On each pole of a 10 kV load switch, this part takes current from an upright incoming bar and passes it to a pair of moving blades: 36.4 A in service and 20 kA in a fault. It sits on an insulating post with two M8 threads 12 mm above and below its axis; from that axis and the post's face, the bar's M12 bolt is 130 mm up, and the blades, 30 mm wide and sprung to 5.6 mm apart, swing in from the front, centred 32 mm to the left and 40 mm forward, with their tips 10 mm above the axis. An arc chute is bolted to its left side by M6 bolts 40 and 75 mm up and 24 mm forward, poles are 210 mm apart with at least 125 mm of air between bare parts, and 900 are needed a year.

The bar joint faces forward and the blades need an edge-on tongue, so I fold both from one piece of 6 mm copper. No joint then lies between them. It is laser-cut, and silver keeps the contact surface from oxidising.

- **Bar:** 40 × 180 mm. In a fault the section at the M12 hole carries up to 20,000 / (26.5 × 6) = 126 A/mm², which is for a short-time test to prove.
- **Tongue:** 6 mm thick, so it spreads the blades by 0.4 mm and their springs press. It stands 52 mm forward and overlaps the blades over 40 mm of their length.
- **Length of the tongue:** 115 mm. The part above the blades' tips holds the chute by two M6 threads, so chute and contact stay in line.
- **Spacing:** the tongue's outer face is 35 mm off the axis, which leaves 210 − 35 − 20 = 155 mm to the next pole's bar. The heads of the chute's bolts are bare too and stand 20 mm further out, 14 mm of chute and 6 mm of head, so the least air is 155 − 20 = 135 mm, above the 125 mm needed.

The part in OpenSCAD (millimetres):

```openscad
// Fixed contact, drawn lying on its back. The origin is on the post's axis, at its face;
// z, which is up here, points forward in the switch, and y points up there.

$fn = 96;
eps = 0.01;

CLEAR = [[4, 4.5], [5, 5.5], [6, 6.6], [8, 9], [10, 11], [12, 13.5], [16, 17.5]];
CHEEK_DEPTH = 110;
POST_ROWS = [280, 0, -460];
INSULATOR_H = 145;
INSULATOR_BOLTS = [-12, 12];
TERMINAL_W = 40;
TERMINAL_T = 6;
TERMINAL_R = 8;
TERMINAL_U = CHEEK_DEPTH + INSULATOR_H;
BLADE_X = -32;
BLADE_PIVOT = [TERMINAL_U + 40, 20];
CHUTE_BOLTS = [[-16, 300], [-16, 335]];
DROPPER_LAP = 410;

function arc(centre, r, from, to, steps = 24) =
    [for (i = [0:steps]) let (a = from + (to - from) * i / steps)
        centre + r * [cos(a), sin(a)]];

// The section of a strip from the middle of the bar, bent up at its left edge.
module folded(t, r, x, height) {
    centre = [x + t / 2 + r, t + r];
    polygon(concat(
        [[0, t], [0, 0]],
        arc(centre, r + t, 270, 180),
        [[x - t / 2, height], [x + t / 2, height]],
        arc(centre, r, 180, 270)
    ));
}

// A plate between two corners, with its top corners rounded.
module tongue_outline(ys, zs, r) {
    hull() {
        translate([ys[0], zs[0]]) square([ys[1] - ys[0], eps]);
        for (y = [ys[0] + r, ys[1] - r])
            translate([y, zs[1] - r]) circle(r);
    }
}

// A bar on a post, with a tongue bent up at its left edge for the twin blades to grip.
module terminal(length, root, tongue, height) {
    knee = TERMINAL_T + TERMINAL_R + 2;
    difference() {
        union() {
            translate([-TERMINAL_W / 2, length[0], 0])
                cube([TERMINAL_W, length[1] - length[0], TERMINAL_T]);
            translate([0, root[1], 0]) rotate([90, 0, 0])
                linear_extrude(root[1] - root[0])
                    folded(TERMINAL_T, TERMINAL_R, BLADE_X, knee);
            translate([BLADE_X - TERMINAL_T / 2, 0, 0]) rotate([90, 0, 90])
                linear_extrude(TERMINAL_T)
                    tongue_outline(tongue, [knee - eps, height], 8);
        }
        for (y = INSULATOR_BOLTS)
            translate([0, y, -eps])
                cylinder(d = lookup(8, CLEAR), h = TERMINAL_T + 2 * eps);
    }
}

difference() {
    terminal([-30, DROPPER_LAP + 20 - POST_ROWS[0]], [-30, 85], [-30, 85], 52);
    translate([0, DROPPER_LAP - POST_ROWS[0], -eps])
        cylinder(d = lookup(12, CLEAR), h = TERMINAL_T + 2 * eps);
    for (bolt = CHUTE_BOLTS)
        translate([BLADE_X - TERMINAL_T / 2 - eps,
                   BLADE_PIVOT[1] + bolt[1] - POST_ROWS[0],
                   BLADE_PIVOT[0] + bolt[0] - TERMINAL_U])
            rotate([90, 0, 90])
                cylinder(d = 6, h = TERMINAL_T + 2 * eps);
}
```
